On a driverless vehicle, bystanders press a flat plate on the body to stop it. This part frames the plate, guides it and holds the switch behind it.

Datum: the body's outer face and the plate's centre.

- The opening in the 3 mm plastic skin is 88 x 76 mm with 6 mm corners. The part is bonded to the skin around it and may cover 110 x 100 mm.
- The plate is 97 x 85 x 2 mm. At rest its back stands 3.1 mm proud; it moves in by 2 mm and must then meet a firm stop.
- It slides on four 5 mm pins at the corners of 44 x 34 mm, kept by retainers behind the part.
- The push button has a 19 mm thread and a nut behind. Its collar seats 4 mm below the datum.
- A sponge rubber gasket under the plate runs round the button and the pins, and keeps the rain from the pins' holes. It is 80 x 70 mm outside, 66 x 56 mm inside at its foot, and 8 mm high when free.
- Rain, sun, and hard blows with the hand.
- 200 a year.

At 200 a year a mould isn't worth its cost for a part with a well, a ledge and guide holes, so I print it in resin and paint it against the sun.

The frame is 104 x 92 mm and covers 8 mm of skin all round for the adhesive. It stands 5.1 mm proud, level with the plate at rest, and its edge is chamfered. The plate has 0.5 mm of play all round inside the rim.

The ledge under the plate lies at 1.1 mm: 3.1 less the 2 mm of travel. A hard blow therefore ends on the ledge, which the skin backs, and not on the button.

The well behind is 85 x 75 mm, so it drops into the opening. Its 3 mm floor has its top 4 mm below the skin's face, where the button seats in a 19.4 mm hole. Four 5.8 mm holes guide the pins with 0.4 mm all round, which lets the plate tip a little under an off-centre push. These holes are open to the inside of the body, so the gasket must be in place before the plate goes on. It stands on the well's floor with 0.5 mm to the walls all round, and the plate at rest squeezes it from 8 to 7.1 mm.

The part in CadQuery (millimetres):

```python
"""Stop bezel."""

import cadquery as cq

STOP_BEZEL = (104, 92)
BUTTON_D = 19


def block(start, end, width, height, radius):
    """A rectangular block about the Z axis with rounded upright corners."""
    return (
        cq.Workplane("XY", origin=(0, 0, start))
        .rect(width, height)
        .extrude(end - start)
        .edges("|Z")
        .fillet(radius)
    )


STOP_RIM, STOP_LEDGE, STOP_TRAVEL, STOP_PLATE_T, STOP_FLOOR = 3, 1.1, 2, 2, (-7, -4)
STOP_BACK, STOP_PINS, STOP_PIN_D = STOP_LEDGE + STOP_TRAVEL, (44, 34), 5
STOP_WELL = (STOP_BEZEL[0] - 19, STOP_BEZEL[1] - 17)

face = STOP_BACK + STOP_PLATE_T
bezel = (
    block(0, face, *STOP_BEZEL, 6)
    .faces(">Z")
    .edges()
    .chamfer(1)
    .union(block(STOP_FLOOR[0], 0, *STOP_WELL, 6))
    .cut(block(STOP_LEDGE, face, *(size - 2 * STOP_RIM for size in STOP_BEZEL), 3.5))
    .cut(block(STOP_FLOOR[1], face, *(size - 4 for size in STOP_WELL), 4))
)
bezel = (
    bezel.faces("<Z")
    .workplane(origin=(0, 0, 0))
    .hole(BUTTON_D + 0.4)
    .faces("<Z")
    .workplane(origin=(0, 0, 0))
    .rarray(*STOP_PINS, 2, 2)
    .hole(STOP_PIN_D + 0.8)
)

result = bezel
```
